- This part seats a camera on the nose of a spraying drone and frames it neatly.
- Datum: the camera's centre on the frame's nose face, z forward, y up. The face is flat for 38 mm each side; beyond that the body falls away. It runs from 20 mm below the datum, where the frame starts to lean back, to 12 mm above. From 14 mm up stands the canopy, its front almost flush with the face; it lifts off upward.
- Camera: 96 x 38 mm, 20 mm deep, with 16 mm corner radii and its back edge rounded by 1 mm.
- Two M3 x 30 screws at (±16, -11) pass through camera, this part and frame. Their heads bear 16 mm in front of the camera's back. Behind this part they need 8 mm for wall, washer and nut.
- A 3 mm lead leaves the centre of the camera's back, through a 6 mm hole in the frame. The hole's rubber grommet has a flange 8.7 mm across, which stands 1.2 mm in front of the face.
- Exposed to sun, pesticide and rinsing.
- Yearly need: 3,000.

Screw length sets the depth under the camera: 30 - 16 - 8 leaves 6 mm, so the seat is 5 mm thick. Around it stands a hood of 122 x 46 mm, 14 mm deep, which hides the camera's edge. The pocket is 98 x 39 mm at its mouth and sinks the camera 9 mm.

Injection moulded ASA suits the sun and gives the finished surface directly. The hood's cheeks would be about 12 mm thick if solid, and would sink as they cool. They are cored from the back to leave a 2.2 mm front skin. The seat is cored to 2.2 mm as well, except in the strip at the screws, where all 5 mm remain to take the clamping force.

The outside has 3 degrees of draft and a 2 mm front radius. The screw holes are 3.6 mm, and a 6 mm hole passes the lead.

The part in CadQuery (millimetres):

```python
"""Nose bracket. A white hood round the camera, which carries the canopy's line on to the nose; z points forward from the frame."""

import math
import cadquery as cq

CLEAR = {3: 3.4, 4: 4.5, 5: 5.3}  # clearance holes
CAMERA_Z, CAMERA_SCREW_X, CAMERA_SCREW_Z, CAMERA_HOLE = 20, 16, 9, 6
COVER_WALL = 2.2
CAMERA_W = 96
CAMERA_H = 38
NOSE_BRACKET_DEPTH, HOOD_W, HOOD_H, HOOD_DEPTH = 5, 122, 46, 14
HOOD_CHEEK = [(58.5, 5), (55, 14), (49, 19), (42, 20.8), (41.5, 18.8), (48, 14), (51, 5)]  # half of what is cored out beside the camera


def lean(depth, angle):
    return abs(depth) * math.tan(math.radians(angle))


def both_sides(half):
    """An outline that is symmetric about the x axis, from its half at y > 0."""
    return half + [(x, -y) for x, y in reversed(half) if y]


def rounded_rect(w, h, r):
    return cq.Sketch().rect(w, h).vertices().fillet(r)


CAMERA_SCREWS = [(x, CAMERA_SCREW_Z) for x in (-CAMERA_SCREW_X, CAMERA_SCREW_X)]

# hood, drawn overlong and trimmed to its depth
bracket = (
    cq.Workplane("XY")
    .placeSketch(rounded_rect(HOOD_W, HOOD_H, 20))
    .extrude(HOOD_DEPTH + 1, taper=3)
    .intersect(cq.Workplane("XY").box(2 * HOOD_W, 2 * HOOD_H, HOOD_DEPTH, centered=(True, True, False)))
    .faces(">Z")
    .edges()
    .fillet(2)
)

# seat of the camera, which narrows towards its floor
seat = (
    cq.Workplane("XY")
    .placeSketch(rounded_rect(CAMERA_W + 2, CAMERA_H + 1, 16))
    .extrude(HOOD_DEPTH - NOSE_BRACKET_DEPTH, taper=2)
    .rotate((0, 0, 0), (1, 0, 0), 180)
    .translate((0, 0, HOOD_DEPTH))
)
bracket = bracket.cut(seat)

# hollow behind the camera
y0, y1 = CAMERA_SCREW_Z - CAMERA_Z + 4, CAMERA_H / 2 - 1
hollow = (
    cq.Workplane("XY", origin=(0, (y0 + y1) / 2, 0))
    .placeSketch(rounded_rect(CAMERA_W - 4, y1 - y0, 12))
    .extrude(NOSE_BRACKET_DEPTH - COVER_WALL, taper=3)
)
bracket = bracket.cut(hollow)

# cheeks
points = both_sides(HOOD_CHEEK)
cheek = (
    cq.Workplane("XY")
    .placeSketch(cq.Sketch().polygon(points + points[:1]).vertices().fillet(0.6))
    .extrude(HOOD_DEPTH - COVER_WALL, taper=1)
)
bracket = bracket.cut(cheek).cut(cheek.mirror("YZ"))

# inside corners round the seat's floor and the hollow's ceiling
bracket = bracket.edges(
    cq.selectors.BoxSelector(
        (-HOOD_W / 2, -HOOD_H / 2, NOSE_BRACKET_DEPTH - COVER_WALL - 0.5),
        (HOOD_W / 2, HOOD_H / 2, NOSE_BRACKET_DEPTH + 0.5),
    )
).fillet(1)

# screw holes, which narrow towards the frame
screw_r = (CLEAR[3] + 0.2) / 2
for x, z in CAMERA_SCREWS:
    screw_hole = cq.Solid.makeCone(
        screw_r - lean(NOSE_BRACKET_DEPTH, 1),
        screw_r + lean(1, 1),
        NOSE_BRACKET_DEPTH + 1,
        cq.Vector(x, z - CAMERA_Z, 0),
    )
    bracket = bracket.cut(cq.Workplane(obj=screw_hole))

bracket = bracket.cut(cq.Workplane("XY").circle(CAMERA_HOLE / 2).extrude(NOSE_BRACKET_DEPTH + 1))

result = bracket
```
